Design the frame that keeps a vehicle's battery in place and holds up the shell's deck behind it. Datum: top of the battery shelf at the vehicle's centre, x to the rear.

- Battery: 380 mm wide, 110 mm high, 11 kg, slides in from the rear. The front faces of its ears come to x 258, with M4 screws at y ±204, 36 and 72 mm up. Hard braking pulls with only 11 N.
- Shelf: M4 threads at x 226 and 238, y ±204.
- Deck: its underside is 165 mm up at x 309 and falls 9° to the rear. A panel on it has M3 screws, ±31 mm along the slope and ±84 mm across, and a 22 mm switch hangs through its middle. Under the panel the deck, 4 mm thick, is open over 42 × 180 mm; the switch's nut, 27 mm across flats and 4 mm high, lies in there.
- Two screws on the shelf at (323, ±36) must be reachable from above.
- Cables pass forward at y ±68, 136 mm up, in grommets for 25 mm holes.

Damp air, 300 a year.

Two jobs lie at two heights, and one sheet bent to a Z does both: feet on the shelf, an upright for the battery's ears, and a flange under the deck. It is 4 mm S235, laser cut and powder coated. The forces are small; the thickness gives the M4 and M3 screws enough thread without nuts.

The upright's rear face is at x 258. A gateway of 384 × 112 mm leaves 2 mm beside and above the battery. It also cuts away the middle of the foot, leaving a 24 mm strip on each side with two 4.5 mm holes. Above the gateway the upright narrows, and two 25 mm holes take the grommets.

The flange is 224 mm wide and slopes by 9°, so the deck lies flat on it and the panel's screws clamp both. A 34 mm hole clears the switch's nut, which is 31.2 mm over the corners, by 1.4 mm all round. A 28 mm hole would clear only the switch's body. The nut fills the deck's whole 4 mm, so where the deck is a little thin, it would land on the flange and hold the panel off the deck. Two 12 mm holes let a screwdriver through to the screws on the shelf.

The part in build123d (millimetres):

```python
"""Battery frame. A portal that the battery slides into and is screwed to; its flange carries the rear of the deck. Drawn with +x to the vehicle's rear, though it is named AHEAD here, and with z = 0 on the shelf.
PANEL_Z, REAR_FRAME_Z and the heights of the battery's screws and the grommets are from the floor."""

from math import cos, radians, sin, tan
from build123d import *

SIDES = (1, -1)  # left and right, or front and rear
CLEAR = {3: 3.4, 4: 4.5, 5: 5.5, 6: 6.6, 8: 9}  # ISO 273, medium
SHEET = 4
BEND_R = 4
NOSE = 375
WALL = 4
PANEL_X = 309
PANEL_Z = 293
PANEL_TILT = 9
PANEL_SCREWS = [(x, y) for x in (-31, 31) for y in (-84, 84)]
REAR_FRAME_Z = 120
REAR_SHELF = REAR_FRAME_Z + SHEET
REAR_STOP_SCREWS = [(323, 36), (323, -36)]
DECK_W, DECK_HOLE, DRIVER_HOLE = 224, 34, 12  # the flange under the deck; its middle hole clears the switch's nut
PORTAL_X, PORTAL_Y, PORTAL_FOOT_X, PORTAL_END, PORTAL_PLAY = 258, 216, 218, 349, 2  # the frame round the battery
PORTAL_SCREWS, PORTAL_GROMMETS = [(x, s * 204) for x in (226, 238) for s in SIDES], [(s * 68, 260) for s in SIDES]
GROMMET_HOLE = 25
BATTERY = (126, 380, 110)
BATTERY_SCREWS = [(s * 204, z) for s in SIDES for z in (160, 196)]
MAX3 = (Align.CENTER, Align.CENTER, Align.MAX)
AHEAD = (1, 0, 0)


def drill(plane, points, d, depth, mouth=0):
    """Holes into the piece at hand from a plane; mouth is the diameter of a 90 degree countersink or lead-in."""
    with Locations(plane), Locations(*points):
        Cylinder(d / 2, depth, align=MAX3, mode=Mode.SUBTRACT)
        if mouth:
            Cone(d / 2, mouth / 2, (mouth - d) / 2, align=MAX3, mode=Mode.SUBTRACT)


def outline(*corners):
    """A polygon whose corners are (x, y) or (x, y, radius)."""
    area = sum(a[0] * b[1] - b[0] * a[1] for a, b in zip(corners, corners[1:] + corners[:1]))
    with BuildSketch(mode=Mode.PRIVATE) as shape:
        Polygon(*[c[:2] for c in corners[::1 if area > 0 else -1]], align=None)
        for corner in corners:
            if len(corner) == 3:
                fillet(shape.vertices().sort_by_distance((*corner[:2], 0))[0], corner[2])
    return shape.sketch


def mirrored(*corners):
    """The corners of a half, followed by their mirror images across x = 0."""
    return (*corners, *[(-c[0], *c[1:]) for c in reversed(corners)])


def folded(line, thickness=SHEET, radius=BEND_R):
    """The section of a bent sheet about the corners of its middle surface."""
    ways = [(Vector(b) - Vector(a)).normalized() for a, b in zip(line, line[1:])]
    faces = []
    for side in SIDES:
        face = []
        for k, corner in enumerate(line):
            a, b = ways[max(k - 1, 0)], ways[min(k, len(ways) - 1)]
            at = Vector(corner) + Vector(-a.Y - b.Y, a.X + b.X) * (side * thickness / 2 / (1 + a.dot(b)))
            face.append((at.X, at.Y, radius + thickness * (side * a.cross(b).Z < 0)) if 0 < k < len(ways) else (at.X, at.Y))
        faces.append(face)
    return outline(*faces[0], *reversed(faces[1]))


def level(z, up=1):
    """A level plane whose coordinates are x and y, seen from above or, with y reversed, from below."""
    return Plane((0, 0, z), x_dir=AHEAD, z_dir=(0, 0, up))


def panel_plane(end=1, lift=0):
    """The floor of the panel recess, toward +x (1) or -x (-1)."""
    tilt = radians(PANEL_TILT)
    return Plane((end * PANEL_X, 0, PANEL_Z), x_dir=(end * cos(tilt), 0, -sin(tilt)), z_dir=(end * sin(tilt), 0, cos(tilt))).offset(lift)


def flange_z(x):
    """The middle surface of a flange that lies under a panel recess."""
    return PANEL_Z - (x - PANEL_X) * tan(radians(PANEL_TILT)) - (WALL + SHEET / 2) / cos(radians(PANEL_TILT))


PORTAL_LINE = [(PORTAL_FOOT_X, SHEET / 2), (PORTAL_X - SHEET / 2, SHEET / 2), *[(x, flange_z(x) - REAR_SHELF) for x in (PORTAL_X - SHEET / 2, PORTAL_END)]]


def flange_plane(foot):
    """The face that a panel recess lies on, for a bracket that stands on z = 0 at the height foot."""
    return Plane(Pos(0, 0, -foot) * panel_plane(1, -WALL).location)


shape, flange = folded(PORTAL_LINE), flange_plane(REAR_SHELF)
half, head, top = BATTERY[1] / 2 + PORTAL_PLAY, BATTERY[2] + PORTAL_PLAY, flange_z(PORTAL_END) - REAR_SHELF
front = outline(*mirrored((PORTAL_Y, 0), (PORTAL_Y, head + 14, 10), (DECK_W / 2 + 24, head + 14, 10), (DECK_W / 2, top - 8, 6), (DECK_W / 2, top + 30)))
opening = outline(*mirrored((half, -1), (half, head, 2)))
with BuildPart() as frame:
    with BuildSketch(Plane.XZ):
        add(shape)
    extrude(amount=PORTAL_Y, both=True)
    extrude(Plane.YZ * front, amount=NOSE, dir=AHEAD, mode=Mode.INTERSECT)
    extrude(Plane.YZ * opening, amount=NOSE, dir=AHEAD, mode=Mode.SUBTRACT)
    drill(level(SHEET), PORTAL_SCREWS, CLEAR[4], SHEET)
    drill(Plane.YZ.offset(PORTAL_X), [(y, z - REAR_SHELF) for y, z in BATTERY_SCREWS], 4, SHEET)
    drill(Plane.YZ.offset(PORTAL_X), [(y, z - REAR_SHELF) for y, z in PORTAL_GROMMETS], GROMMET_HOLE, SHEET)
    drill(flange, PANEL_SCREWS, 3, SHEET)
    drill(flange, [(0, 0)], DECK_HOLE, SHEET)
    drill(flange, [(x + 1 - PANEL_X, y) for x, y in REAR_STOP_SCREWS], DRIVER_HOLE, SHEET)

result = frame.part
```
